- When a pool cleaner's pump stops, this part must keep leaves from falling back out of the filter. When it runs, 16 m³/h must lift it by up to 70 degrees.
- Datum: middle of the inlet opening, 203 mm wide (x) and 25 mm deep (y), in a flat floor; front is -y.
- Fixing line: y -21. Four posts, 5 mm across, stand there at x ±28 and ±84. A steel strip, 180 x 9 mm, is screwed on them, 1.25 mm above the floor.
- Walls: x ±105.7 and y -26.8, with 11 mm corners. The rear is open.
- No separate hinge or spring; it must move freely with sand about.
- Chlorinated or salt water to 35 °C.
- 30,000 a year.

With no hinge allowed, the part itself has to bend, so it is a plain sheet of EPDM, which stays supple in chlorinated water. A flat outline with four holes needs only a steel-rule die.

The sheet is 1.5 mm thick. Under the strip it is squeezed to 1.25 mm, a sixth, which grips it along the whole strip without crushing it.

It measures 209 x 41 mm. It overlaps the opening by 3 mm at each side and 2.5 mm at the rear, so it rests on the floor all round when shut. Between strip and rear edge 31.5 mm is free to bend, and no pin or joint can jam with sand.

At the sides it clears the walls by 1.2 mm. The front corners have a radius of 10 mm to follow the pan, the rear ones 7 mm. The holes are 5.4 mm, so the sheet drops over the posts without stretching and lies flat.

The part in CadQuery (millimetres):

```python
"""Inlet flap. The middle of the inlet opening, the brief's datum, lies here at x 0, y -103; z = 0 is the floor."""

import cadquery as cq

FLAP_T = 1.5
FLAP_X = 104.5
FLAP_Y = (-129, -88)
STRIP_Y = -124
STRIP_HOLES = (-84, -28, 28, 84)
FLAP_POST_D = 5
FLAP_SCREWS = [(x, STRIP_Y) for x in STRIP_HOLES]

flap = (
    cq.Workplane("XY", origin=(0, FLAP_Y[0], 0))
    .box(2 * FLAP_X, FLAP_Y[1] - FLAP_Y[0], FLAP_T, centered=(True, False, False))
    .edges("|Z and <Y").fillet(10)
    .edges("|Z and >Y").fillet(7)
    .faces(">Z").workplane(origin=(0, 0, FLAP_T))
    .pushPoints(FLAP_SCREWS)
    .hole(2 * (FLAP_POST_D / 2 + 0.2))
)

result = flap
```
